Under the lid of a cuvette port, a plastic well sits on a metal cuvette holder. The joint between them must keep spilled samples and ethanol from running out over electronics, and lead them to the holder's drain.

Datum: the cuvette's centre, x to the right, y to the rear.

- The holder's top is flat, x ±28 and y -14 to 32. Its pocket is 12.8 square, with drain holes in the rear corners. A spring's screw stands up at y 16. An M3 set screw, which clamps a fibre's ferrule, goes down a hole at x -25, y 0, after the gasket is glued on.
- The well's underside is 2 mm above it, held there by two round feet, 7 across, at x ±16, y 10.
- The well has two openings, both x ±9: one at y -9 to 19.3 for the cuvette, one at y 23 to 27 where a gutter empties. Water from the second must reach the pocket.

Annual need: 1,000.

Closed-cell EPDM foam, 3 mm thick, is squeezed to the 2 mm gap. That is a third of its thickness, enough to follow a moulded surface without pushing the well up. EPDM stands ethanol; open-celled foam would soak up a spill and let it through. The well's feet set the squeeze, not the screws.

One window, x ±9 and y -9 to 28, surrounds both openings. Water from the gutter's slot falls inside it and runs forward over the holder's top, under the bar between the openings, to the pocket. Two separate windows would dam it there.

The outline is 46 x 46 mm, as deep as the holder and 5 mm short of it on each side. The set screw's hole sets this width: it reaches x -23.5, and foam 48 mm wide would cover 0.5 mm of it. At x ±23 the foam clears the hole by 0.5 mm, and 3.25 mm of it is left outside the feet's holes. The 7.5 mm holes clear the feet. The narrowest webs, on either side of each hole, are 3.25 mm, and the rear one is 4 mm. All can be cut cleanly with a steel-rule die, and the piece is then glued to the holder.

The model, in OpenSCAD:

```openscad
// Well gasket.

$fn = 96;

SEAL_T = 3;
GUTTER_Y = [78, 82];
CUVETTE_Y = 55;
HOLDER_X = 28;
HOLDER_Y = [-14, 32];
WELL_MOUTH = 9;
LINING_R = 2;
WELL_SCREWS = [[-16, 10], [16, 10]];
eps = 0.01;

function span(size, middle = 0) = [middle - size / 2, middle + size / 2];

// A rectangle between limits, with rounded corners.
module pane(x, y) {
    offset(r = LINING_R)
        offset(delta = -LINING_R)
            translate([x[0], y[0]])
                square([x[1] - x[0], y[1] - y[0]]);
}

// A sheet between limits, less windows between limits and holes of [x, y, diameter].
module foam(x, y, windows = [], holes = [], thickness = SEAL_T) {
    difference() {
        linear_extrude(thickness)
            difference() {
                pane(x, y);
                for (w = windows)
                    pane(w[0], w[1]);
            }
        for (h = holes)
            translate([h[0], h[1], -eps])
                cylinder(d = h[2], h = thickness + 2 * eps);
    }
}

channel = [span(2 * WELL_MOUTH), [-WELL_MOUTH, GUTTER_Y[1] - CUVETTE_Y + 1]];

// 5 short of the holder on each side, to clear its set screw's hole, which reaches x -23.5.
foam(span(2 * HOLDER_X - 10), HOLDER_Y, [channel], [for (p = WELL_SCREWS) [p[0], p[1], 7.5]], SEAL_T);
```
